One person lifts a 10 kg robot by this recess in its back, the only handle, so it carries 98 N and, when snatched up, four times as much. It fits an arched opening, 234.6 mm wide and 102.6 mm high, in a 3 mm nylon wall, and is put in from inside the body; there it screws to four bosses at 50 mm either side of the middle, two 13.7 mm below the opening and two 4.7 mm above it, whose ends lie 10 mm in from the wall's outer face. A sheet-metal frame stands 40 mm in from that face; 30 robots are built a year. From 27 mm in, the dish of a stop button hangs from the body's top to 4.3 mm below the top of the opening, so the part goes in 9.5 mm low and is then raised.

Fingers need something to hook behind, so the recess is undercut. Its mouth is 210 × 78 mm, and behind the lip the roof rises 7.5 mm so that the fingertips curl up. A mould would need slides for that; sintered PA12 needs none, which suits 30 a year. The part is then filled and painted.

The recess is 25 mm deep, which leaves ample room to the frame. The lip on which the fingers pull is 2 mm deep, and its outer edge is rounded to 1.5 mm so that it doesn't cut into them. Its inner edge under the roof, which they hook behind, is rounded too, to 0.8 mm; left sharp, it would press into them along a line with up to 392 N. The two roundings take up 1.9 mm of the lip's 2. The walls are about 2.5 mm thick, and the rim stands 1 mm proud of the body with a chamfered edge.

Four lugs, 8 mm wide and 2 mm thick, lie on the bosses. At four times the weight they share 392 N, or 98 N each if it spreads evenly. I estimate 36 MPa at the roots of the upper lugs against the nylon's 42 across its layers. That is a thin margin, and a pull test has to confirm it.

The part in CadQuery (millimetres):

```python
"""Grip. The wall's outer face lies at y = -54 and +y runs into the body; z is up, and the opening reaches from z = 494.7 to 597.3."""

import cadquery as cq

BODY_Y = 54  # half depth
WALL = 3
GRIP_HALF, GRIP_Z, GRIP_R, GRIP_RIM = 117, (495, 597), 22, 12
GRIP_FLOOR, GRIP_BOSS = -30, 7
GRIP_LIP, GRIP_LIP_R = 2, 1.5  # depth and rounding of the lip by which the fingers lift the robot
GRIP_LUGS = [(x, z) for x in (-50, 50) for z in (GRIP_Z[0] - 14, GRIP_Z[1] + 5)]  # the lower ones lie far enough down for the grip to go in 9.5 mm low, under the stop button's dish, and then rise


def at_y(y):
    return cq.Workplane("XZ", origin=(0, y, 0))


def arch(y, half, z0, z1, spring, flat, r):
    """An outline with upright sides that sweep, from the height spring, into a flat top; r rounds its lower corners."""
    rise = 0.7 * (z1 - spring)
    shoulder = flat + 0.78 * (half - flat)
    return (
        at_y(y)
        .moveTo(-half + r, z0)
        .lineTo(half - r, z0)
        .tangentArcPoint((half, z0 + r), relative=False)
        .lineTo(half, spring)
        .bezier([(half, spring + rise), (shoulder, z1), (flat, z1)], includeCurrent=True)
        .lineTo(-flat, z1)
        .bezier([(-shoulder, z1), (-half, spring + rise), (-half, spring)], includeCurrent=True)
        .lineTo(-half, z0 + r)
        .tangentArcPoint((-half + r, z0), relative=False)
        .close()
    )


def grip_outline(y, inset=0, lift=0):
    return arch(y, GRIP_HALF - inset, GRIP_Z[0] + inset, GRIP_Z[1] - inset + lift, 520 + 0.6 * inset, 28, max(GRIP_R - inset, 5))


def loft(sections, ruled=False):
    """Lofts through grip outlines, each given by y, inset and lift."""
    return cq.Solid.makeLoft([grip_outline(*section).val() for section in sections], ruled)


face, lug = -BODY_Y - 1, WALL + GRIP_BOSS - BODY_Y
lip = face + 4
# The lip's inner edge, rounded to 0.8 under the roof in three narrow flats, within 0.02 of the arc; it turns hollow down the sides, where a fillet can't follow. y, inset, room for the fingers
hook = [(lip + GRIP_LIP + y, GRIP_RIM + inset, lift) for y, inset, lift in ((-0.4, 0, 0), (-0.18, 0.02, 0.05), (0.08, 0.05, 0.21), (0.24, 0.06, 0.38))]
bowl = [hook[-1], (face + 11, GRIP_RIM + 1.5, 7), (GRIP_FLOOR - 8, GRIP_RIM + 4.5, 12), (GRIP_FLOOR - 2.5, GRIP_RIM + 9.5, 13), (GRIP_FLOOR, GRIP_RIM + 17, 13)]  # y, inset, room for the fingers
back = [(-1, 3), (0.4, 2), (1.8, 0), (2.2, 0), (2.6, 0)]  # the wall's back lies this far behind each, and this much higher where the roof slopes

body = grip_outline(face + 6).extrude(6).faces("<Y").edges().chamfer(0.8)
body = body.union(loft([(y + behind, inset - 2.5, lift + higher) for (y, inset, lift), (behind, higher) in zip(bowl, back)]))
for x, z in GRIP_LUGS:
    inward = 24 if z < GRIP_Z[0] else -12
    body = body.union(at_y(lug + 2).center(x, z + inward / 2).slot2D(abs(inward) + 8, 8, 90).extrude(2))

body = body.cut(loft([(face, GRIP_RIM - 6), (lip, GRIP_RIM - 2)], ruled=True))
body = body.cut(grip_outline(hook[0][0], GRIP_RIM).extrude(hook[0][0] - lip))
lip_face = body.faces("|Y").sort(lambda f: f.Center().y)[1].val()
body = body.newObject(lip_face.innerWires()[0].Edges()).fillet(GRIP_LIP_R)
body = body.cut(loft(hook, ruled=True))
body = body.cut(loft(bowl))
body = body.cut(at_y(lug + 3).pushPoints(GRIP_LUGS).circle(3.2 / 2).extrude(4))

result = body
```
